A panel hoist's mast is set down by hand on a tripod base, and this piece, fixed to the mast, hooks over the base's upright so that the mast can neither lean toward the sheet nor twist. Measured from the mast's axis and the floor, the upright ends 256 mm up and has a flat nose, 33 mm wide and 75.5 mm from the axis, with corners of 10 mm outside radius and wings 43 mm long that run back toward the mast, each flaring by 20°; the mast's own face is 24.5 mm from the axis and flat for 33.8 mm to each side, where its 5 mm corners begin. A sheet being loaded pulls the piece against the nose with about 1.5 kN, its wings also carry two ears for the winch post, 30 mm high and centred 290 mm up, and 3,000 are needed a year.

The upright's outline sets the section: a channel folded from 3 mm mild steel, with its inside 0.5 mm off the upright all round. That gap lets painted faces slide together by hand, and the flared wings stop the mast from twisting. The inside bends have a radius of 6 mm, tighter than the upright's 10 mm corners, so only the flats touch.

The wings are longer than the upright's, at 54.85 mm, because they must reach the mast's corners to be welded there.

The piece is 88 mm tall. The lower 25 mm lap the upright. If only that height worked, the two wings would carry 1.5 kN at 1,500 / (2 x 3 x 25 x cos 20°) = 10.6 MPa in tension. The nose works harder, in bending. The upright's corners leave its nose flat for 33 - 2 x 10 x tan 35° = 19 mm, so each half of the pull bears 9.5 mm from the middle, 8.4 mm short of the middle of the wing's sheet at the fold. Over the same 25 mm that makes at most 750 x 8.4 / (25 x 3² / 6) = 168 MPa, against a yield of 235 MPa for S235 steel. It holds, and the stiff folds and the height above the upright ease it further. The rest stands above the upright and carries the ears, with 14 mm left over them. Laser cutting and two folds suit 3,000 a year without a die.

The part in FreeCAD (millimetres):

```python
"""Saddle. Hooks over the upright when the mast is set on the base.
The mast's axis is x = y = 0; z = 0 is the piece's lower edge, 231 above the floor."""

import math
import FreeCAD as App
import Part
from FreeCAD import Vector


def sin(angle):
    return math.sin(math.radians(angle))


def cos(angle):
    return math.cos(math.radians(angle))


def tan(angle):
    return math.tan(math.radians(angle))


def polar(radius, angle):
    return Vector(radius * cos(angle), radius * sin(angle), 0)


PLAY = 0.5  # between painted faces that slide
NOSE_Y = -75.5
NOSE_HALF = 16.5
WING_ANGLE = 20
SADDLE_T = 3
SADDLE_L = 88
SADDLE_WING = 54.85


def wing(along, out):
    """A point beside the upright's wing: along it from the nose's corner, and out from its face."""
    return Vector(NOSE_HALF, NOSE_Y, 0) + polar(along, 90 - WING_ANGLE) + polar(out, -WING_ANGLE)


def corner(out):
    """The sharp corner between the nose and the wing, out from both faces."""
    return wing(-out * tan(45 - WING_ANGLE / 2), out)


def bends(solid, out):
    """The upright edges at the nose's corners, out from its face."""
    return [
        e
        for e in solid.Edges
        if abs(e.tangentAt(e.FirstParameter).z) > 0.99
        and abs(e.CenterOfMass.y - (NOSE_Y - out)) < 0.01
    ]


inside = PLAY
outside = PLAY + SADDLE_T
right = [corner(inside), wing(SADDLE_WING, inside), wing(SADDLE_WING, outside), corner(outside)]
left = [Vector(-p.x, p.y, 0) for p in reversed(right)]

profile = Part.Face(Part.makePolygon(right + left + right[:1]))
result = profile.extrude(Vector(0, 0, SADDLE_L))
# inside of the bends
result = result.makeFillet(2 * SADDLE_T, bends(result, inside))
# outside of the bends
result = result.makeFillet(3 * SADDLE_T, bends(result, outside))

Part.show(result)
```
